This part closes the rear of a small servo motor, holds its rear bearing and carries the encoder. Origin on the shaft axis at the housing's rear face; z points rearward, mm.

- Housing: 60 square, corners recessed to 20 from the centre planes; bore 55 H7; O-ring seat out to 57.6 diameter; M3 threads at (−16.5, 26.5) and each quarter turn.
- Bearing 22 x 7 from z = −4 to 3, free to slide. A wave washer, 21.5 x 16, needs 1 mm behind it and presses with up to 48 N.
- Radial load 162 N; bearing true to the bore within 0.025.
- Potted winding: bore 31, ending at z = −2.5.
- Encoder base (bore 26.2) and cover seat at z = 4. M2.5 screws: base at radius 24.5, 45° and 225°; cover at (16.5, 26.5) and quarter turns. Cover pegs of 2 at (±26.3, 0) reach z = 2.3.
- Encoder board from z = 6.5; 8 mm shaft passes through.
- About 110 °C; 100,000 a year.

The bearing must sit in line with the housing bore, so spigot and seat are turned in one clamping. Everything else can stay close to cast shape: A380 die casting gives plate, hub and boss in one shot at this volume.

The seat is 22.01 mm wide, so the bearing slides under its washer. It runs from z = −4 to 4, which is 7 for the bearing and 1 for the washer. That uses up the 4 mm plate, so a 26 mm boss rises 2 mm behind it and forms the washer's floor. The boss also centres the encoder base and stops 0.5 short of the board. Its 12 mm hole clears the shaft.

The hub is 27 mm outside at its mouth and stays about 1.8 mm clear of the resin. Between hub and spigot the plate is cored to a 3 mm web, with 8° sides that release from the die. The 2 mm spigot stops 0.5 short of the resin. Peg holes are blind, 2.4 wide and 2.5 deep.

The part in build123d (millimetres):

```python
"""Rear bracket."""

from math import cos, radians, sin, tan
from build123d import *

FRAME = 60
FLANGE_T = 6.5
PORT_ALONG, PORT_OUT = 16.5, 26.5
SPIGOT_WALL = 1.5
SPIGOT_PLAY = 0.01
CAST_DRAFT = 2.5
CORE_DRAFT = 4
LEAD_IN = 0.3
M3_CLEAR = 3.4
M25 = 2.5
HOUSING_L, LOBE, HOLLOW_R, LOBE_R = 48, 20, 6, 2
BORE_D = 55
BRACKET_T = 4
BRACKET_WEB, REAR_SPIGOT_H, REAR_HUB_D, BOSS_D, BOSS_H, BOSS_BORE = 3, 2, 27, 26, 2, 12
PEG_X = 26.3
PEG_HOLE_D = 2.4
PEG_HOLE_L = 2.5
REAR_BEARING, REAR_BEARING_Z = (8, 22, 7, 12.5), 50.5  # 608
REAR_SEAT_PLAY = 0.01
WAVE_ROOM = 1
BASE_SCREW_R = 24.5
BASE_SCREW_ANGLE = 45
HALF = FRAME / 2
BRACKET_Z = FLANGE_T + HOUSING_L
WAVE_Z = REAR_BEARING_Z + REAR_BEARING[2]
SPIGOT_R = (BORE_D - SPIGOT_PLAY) / 2


def polar(radius, angle):
    return radius * cos(radians(angle)), radius * sin(radians(angle))


def turned(point, angle):
    c, s = polar(1, angle)
    return point[0] * c - point[1] * s, point[0] * s + point[1] * c


QUARTERS = (0, 90, 180, 270)
PORTS = [turned((-PORT_ALONG, PORT_OUT), a) for a in QUARTERS]
COVER_SCREWS = [turned((PORT_ALONG, PORT_OUT), a) for a in QUARTERS]
COVER_PEGS = [(-PEG_X, 0), (PEG_X, 0)]
BASE_SCREWS = [polar(BASE_SCREW_R, BASE_SCREW_ANGLE + a) for a in (0, 180)]


def outline(corners, plane=Plane.XY):
    """A face through corners (u, v), or (u, v, radius) where one is rounded."""
    with BuildSketch(plane) as sketch:
        with BuildLine():
            Polyline(*[c[:2] for c in corners], close=True)
        make_face()
        for u, v, radius in (c for c in corners if len(c) == 3):
            fillet(sketch.vertices().sort_by_distance((u, v, 0))[0], radius)
    return sketch.sketch


def discs(places, d, z=0):
    with BuildSketch(Plane.XY.offset(z)) as sketch:
        with Locations(*places):
            Circle(d / 2)
    return sketch.sketch


def body_corners(inset=0):
    """The body's section: a square whose corners are recessed for the mounting bolts."""
    side, lobe, edge = HALF - inset, LOBE - inset, max(LOBE_R - inset, 1)
    quarter = [(side, lobe, edge), (lobe, lobe, HOLLOW_R + inset), (lobe, side, edge)]
    return [(*turned(c, a), c[2]) for a in QUARTERS for c in quarter]


def slant(height, angle):
    return height * tan(radians(angle))


def drafted(section, height, angle):
    """A level section drawn up (or down) by height; its sides lean in by angle, or out if that is negative."""
    with BuildPart() as prisms:
        for foot in section.faces():
            with BuildPart() as prism:
                extrude(foot, height, dir=(0, 0, 1))
                sides = prism.faces().filter_by(lambda face: abs(face.normal_at().Z) < 0.5)
                draft(sides, Plane(foot.center(), z_dir=(0, 0, height)), angle)
    return prisms.part


def bracket_body():
    """The rear bracket without its bores: plate, spigot, bearing hub and the encoder's pilot."""
    hub, rim, web, mouth = REAR_HUB_D / 2, SPIGOT_R - SPIGOT_WALL, BRACKET_T - BRACKET_WEB, REAR_BEARING_Z - BRACKET_Z
    top = BRACKET_T + BOSS_H
    with BuildPart() as body:
        add(drafted(outline(body_corners()), BRACKET_T, CAST_DRAFT))
        revolve(outline([(0, mouth), (rim - 1, mouth), (rim - 1, -REAR_SPIGOT_H), (SPIGOT_R - LEAD_IN, -REAR_SPIGOT_H), (SPIGOT_R, LEAD_IN - REAR_SPIGOT_H), (SPIGOT_R, web),
                         (BOSS_D / 2, web), (BOSS_D / 2, top - LEAD_IN), (BOSS_D / 2 - LEAD_IN, top), (0, top)], Plane.XZ), Axis.Z)
        revolve(outline([(hub, mouth), (hub + slant(web - mouth, 2 * CORE_DRAFT), web, 1.5), (rim - slant(web + REAR_SPIGOT_H, 2 * CORE_DRAFT), web, 1.5),
                         (rim - slant(mouth + REAR_SPIGOT_H, 2 * CORE_DRAFT), mouth)], Plane.XZ), Axis.Z, mode=Mode.SUBTRACT)
    return body.part


def bracket_bore():
    """(radius, z) from the mouth of the bearing seat through the floor on which the wave washer bears."""
    seat, mouth, floor = (REAR_BEARING[1] + REAR_SEAT_PLAY) / 2, REAR_BEARING_Z - BRACKET_Z, WAVE_Z + WAVE_ROOM - BRACKET_Z
    return [(seat + LEAD_IN, mouth), (seat, mouth + LEAD_IN), (seat, floor), (BOSS_BORE / 2, floor), (BOSS_BORE / 2, BRACKET_T + BOSS_H)]


bore = bracket_bore()
with BuildPart() as bracket:
    add(bracket_body())
    revolve(outline([(0, bore[0][1]), *bore, (0, bore[-1][1])], Plane.XZ), Axis.Z, mode=Mode.SUBTRACT)
    extrude(discs(PORTS, M3_CLEAR), BRACKET_T, mode=Mode.SUBTRACT)
    extrude(discs(COVER_SCREWS, M25), BRACKET_T, mode=Mode.SUBTRACT)
    extrude(discs(BASE_SCREWS, M25, BRACKET_T), -BRACKET_T - REAR_SPIGOT_H, mode=Mode.SUBTRACT)
    extrude(discs(COVER_PEGS, PEG_HOLE_D, BRACKET_T), -PEG_HOLE_L, mode=Mode.SUBTRACT)

result = bracket.part
```
